Inside a pipe cutter's carriage, the end of a feed screw needs a thrust collar that is laid in the window first and can be fastened after the screw has been passed in through it.

Starting from the shoulder on the screw and going toward its tip:
- the journal is 13.95 mm in diameter and passes through the collar;
- a groove in it, 9 mm wide and 10 mm in diameter, is centred at 6.5 mm;
- a hardened washer, 28 mm outside, 15 inside and 2.5 thick, takes the thrust of 6.4 kN.

The carriage's window is 42 mm wide and 16 mm high, washer included, and open at front and back for a key. The collar turns with the screw against about 8 N m of friction, and on the return it pulls the carriage back. It must come off again for repair. 2,000 a year, lightly oiled, no seals.

Thrust goes from the screw's shoulder through the collar into the washer, so its two flat faces do most of the work. The fastening only has to carry friction and the light return pull.

I turn it from C45 bar, 36 mm across and 13 mm high, and blacken it. With the washer that makes 15.5 mm in the 16 mm window: 0.5 mm of end play, and 3 mm free on each side. It covers the whole washer.

The bore is 14 mm. Two opposed M8 holes at mid-height meet the groove in the journal, so set screws lock the collar both round and along the screw. They are reached through the window's open faces and come out for repair.

The wall is 11 mm thick. A 10 mm long set screw, seated on the groove, ends 3 mm below the surface and cannot catch the window. Above and below each thread 2.5 mm of steel is left. The circular edges have 0.5 mm chamfers.

The model, in CadQuery:

```python
"""Collar, its axis along z and the origin at mid-height; the screw's shoulder bears on the face at z = 6.5."""

import cadquery as cq

BREAK = 0.5
JOURNAL_D = 14
COLLAR_D, COLLAR_H = 36, 13
SET_D = 8

collar = (
    cq.Workplane("XY")
    .circle(COLLAR_D / 2)
    .circle(JOURNAL_D / 2)
    .extrude(COLLAR_H / 2, both=True)
    .edges("%CIRCLE")
    .chamfer(BREAK)
)

set_holes = cq.Workplane("XZ").circle(SET_D / 2).extrude(COLLAR_D, both=True)

result = collar.cut(set_holes)
```
